This is the upper deck of a small video drone, and it carries the battery. Datum: centreline, y rearward, with the deck's underside at z = 0; positions repeat at ±x.

It rests on posts with M2 threads at (11, -57), (8, -31.8), (9, 28.7) and (7, 66.7). Two upright camera sheets, 1.5 mm thick with inner faces 14 mm apart, push 4.5 mm long tabs up into it at y = -48.6; the camera's screws pull them inward. The camera pivots at y = -51.4, z = -8. Its lens, 12.4 mm across and reaching 12.3 mm from the pivot, tilts up to 35° and then rises past the deck. Two 2.6 mm battery leads come up side by side on the centreline, behind y = 60.

A 210 g pack is strapped round the deck between y = -27 and 31, and presses with 21 N in a hard landing. Keep it light. Dry outdoor use; 1,000 a year.

The pack sits between two rows of posts 60.5 mm apart. As a spread load it bends the deck by 21 N x 60.5 mm / 8 = 159 N·mm. At the waist the deck is about 19.4 mm wide and 2 mm thick, which with its rounded edges gives 12.8 mm³ and 12 MPa. Strength is no problem, so nine windows take metal out ahead of and behind the waist, which stays solid under the pack.

The nose is forked: its two prongs reach the front posts, and the lens swings up between them. A round-ended notch at the tail lets the battery leads through. Square edges can chafe through the pack's strap at the waist, and through the leads' insulation in the notch, which would short the pack. So I round the whole outline by 0.5 mm, top and bottom. The tail's two tips have a 1 mm radius in plan, which lets the rounding run on past them.

The tab slots are 4.6 x 1.7 mm with 1 mm corner reliefs, and their play lies outboard so that the tabs pull up tight. I cut the plate by laser from 7075-T6, round its outline from both faces with a corner-rounding cutter, and anodise it. The 2.2 mm screw holes are wider than the sheet is thick, so the laser cuts them too.

The part in CadQuery (millimetres):

```python
"""Top plate."""

import math
import cadquery as cq

PLATE_T = 2
CHEEK_T = 1.5
M2_CLEAR = 2.2
NOSE_POST, TAIL_POST = (11, -57), (7, 66.7)
ARM_POST = {"front": (8, -31.8), "rear": (9, 28.7)}
CAMERA_W = 14                               # nano camera standard
CHEEK_X = (CAMERA_W + CHEEK_T) / 2
TAB_L, TAB_PLAY, SHEET_PLAY, RELIEF_D = 4.5, 0.1, 0.2, 1
SLOT_X = CHEEK_X + SHEET_PLAY / 2           # the room for the sheet's thickness lies outboard: the camera screws draw the tabs tight
UPPER_TAB_Y = -48.6
CUT_R = 0.8                                 # least inside radius of the plates' windows
EDGE_R = 0.5                                # of the outline, top and bottom: the pack's strap and the battery leads rub on it
TOP_EDGE = [(4.6, -47.6, 5.4), (6.8, -56, 8), (8.3, -59.8, 2), (14.3, -59.8, 3), (10.3, -48, 24), (10.2, -36.5, 24), (12.3, -29.8, 3),
            (10.2, -24.5, 10), (9.6, -2, 250), (10.5, 22, 20), (12.7, 30.2, 3), (9, 34, 4), (11, 58, 60), (9.6, 68, 10), (7.6, 73, 1),
            (4.6, 66.5, 8), (3.3, 59.8, 3.2)]
TOP_MIDDLE_CUTS = [
    [(0, -39.9, 0.4), (2.3, -43.9, 4), (6.6, -45.4, CUT_R), (5.8, -40.6, 2.5), (0.7, -39.2, 1.2), (1.1, -37.2, 1), (2.7, -35.4, 1), (0, -32.2, CUT_R)]]
TOP_SIDE_CUTS = [
    [(3.1, -38.6, 1.2), (8.9, -40.4, CUT_R), (4.9, -35, 1.2)],
    [(1.2, -29.2, CUT_R), (7.4, -25.8, CUT_R), (1.2, -24, CUT_R)],
    [(1.1, 34, 1.5), (4.4, 31.7, 1.6), (6.7, 37, 8), (6, 44, 10), (2.7, 49.6, CUT_R), (3, 41, 14)],
    [(7.3, 49.4, CUT_R), (8.5, 55, 10), (8.3, 60.9, CUT_R), (3.4, 55, CUT_R)]]


def outline(corners):
    """A closed wire through corners (x, y, radius), each rounded by its radius."""
    wire = None
    for before, (x, y, r), after in zip(corners[-1:] + corners[:-1], corners, corners[1:] + corners[:1]):
        p = cq.Vector(x, y)
        a, b = (cq.Vector(*before[:2]) - p).normalized(), (cq.Vector(*after[:2]) - p).normalized()
        half = a.getAngle(b) / 2
        start, end = p + a * (r / math.tan(half)), p + b * (r / math.tan(half))
        middle = p + (a + b).normalized() * (r / math.sin(half) - r)
        wire = wire.lineTo(start.x, start.y) if wire else cq.Workplane("XY").moveTo(start.x, start.y)
        wire = wire.threePointArc((middle.x, middle.y), (end.x, end.y))
    return wire.close()


def flipped(corners):
    return [(-x, y, r) for x, y, r in reversed(corners)]


def whole(half):
    """Both halves of an outline that is symmetric about x = 0."""
    return half + [c for c in flipped(half) if c[0]]


def pairs(*points):
    return [(side * x, y) for x, y in points for side in (1, -1)]


def tab_reliefs(y):
    return [(x + i * (CHEEK_T / 2 - 0.15), y + j * (TAB_L / 2 - 0.25)) for x, _ in pairs((SLOT_X, y)) for i in (1, -1) for j in (1, -1)]


TOP_HOLES = pairs(NOSE_POST, TAIL_POST, *ARM_POST.values())

plate = outline(whole(TOP_EDGE)).extrude(PLATE_T)
plate = plate.faces("|Z").edges().fillet(EDGE_R)        # before the windows, which stay square
for cut in [*map(whole, TOP_MIDDLE_CUTS), *TOP_SIDE_CUTS, *map(flipped, TOP_SIDE_CUTS)]:
    plate = plate.cut(outline(cut).extrude(PLATE_T))

slots = (
    cq.Workplane("XY")
    .pushPoints(pairs((SLOT_X, UPPER_TAB_Y)))
    .slot2D(TAB_L + TAB_PLAY, CHEEK_T + SHEET_PLAY, 90)
    .extrude(PLATE_T)
)
reliefs = cq.Workplane("XY").pushPoints(tab_reliefs(UPPER_TAB_Y)).circle(RELIEF_D / 2).extrude(PLATE_T)
holes = cq.Workplane("XY").pushPoints(TOP_HOLES).circle(M2_CLEAR / 2).extrude(PLATE_T)

result = plate.cut(slots).cut(reliefs).cut(holes)
```
